- The fixed seat for a coil spring that drives a switch plate.
- Datum: the lower ends of two fixed spacer tubes, 5 mm in diameter, 8.7 mm either side of the axis. This part hangs on them by two M3 cap screws from below, and must hold the tubes' ends in place sideways.
- Spring: 1.4 mm wire, 26.4 mm outside, 23.6 mm inside, 13.5 mm free length, 1.2 N/mm. Its upper end bears on the switch plate 9 mm above datum. It should push with about 5 N.
- Room: a moving stem surrounds the part. A 30 mm diameter stays clear at its tilt limit, and its floor comes within 8.3 mm below datum. The screw heads, 3 mm high, need part of that.
- Greasy surroundings, indoor.
- Quantity: 600 a year.

For 5 N the spring has to be 5 / 1.2 = 4.2 mm shorter than free. Its seat therefore lies 0.2 mm below the tubes' ends, which leaves 9.2 mm and gives 5.2 N.

The part is a stepped disc. The rim, 26.4 mm across and 1.3 mm thick, carries the whole coil and stays inside the 30 mm limit. The 23.4 mm spigot centres the coil with 0.1 mm a side and is chamfered to lead it on.

In the spigot's top, two 5.1 mm seats, 1 mm deep, hold the tubes' ends; 3.4 mm holes below them pass the screws. The full thickness is 2.5 mm. With the heads under it, 3.8 mm is left to the stem's floor at full travel.

All of it is turned and drilled from 303 stainless bar.

CAD program (FreeCAD, mm):

```python
"""Spring plate. z = 0 on its underside; the brief's datum, the tubes' lower ends, is at z = 1.5."""

import math

import FreeCAD as App
import Part
from FreeCAD import Vector

CLEAR = {2: 2.4, 3: 3.4, 4: 4.5, 6: 6.6}
STANDOFF_X = 8.7
STANDOFF_M = 3
STANDOFF_SEAT_D = 5.1
RETAINER_D, RETAINER_T, RETAINER_RIM, RETAINER_SPIGOT_D, RETAINER_SEAT = 26.4, 2.5, 1.3, 23.4, 1


def polar(radius, angle):
    return radius * math.cos(math.radians(angle)), radius * math.sin(math.radians(angle))


def from_above(radius, angles, z):
    """Places on a circle, on a face that looks up."""
    return [Vector(*polar(radius, a), z) for a in angles]


plate = Part.makeCylinder(RETAINER_D / 2, RETAINER_RIM)
plate = plate.fuse(Part.makeCylinder(RETAINER_SPIGOT_D / 2, RETAINER_T)).removeSplitter()
top_edges = [e for e in plate.Edges if abs(e.CenterOfMass.z - RETAINER_T) < 1e-4]
plate = plate.makeChamfer(0.3, top_edges)
for place in from_above(STANDOFF_X, (0, 180), RETAINER_T):
    hole = Part.makeCylinder(CLEAR[STANDOFF_M] / 2, RETAINER_T, place, Vector(0, 0, -1))
    seat = Part.makeCylinder(STANDOFF_SEAT_D / 2, RETAINER_SEAT, place, Vector(0, 0, -1))
    plate = plate.cut(hole).cut(seat)

result = plate
Part.show(result)
```
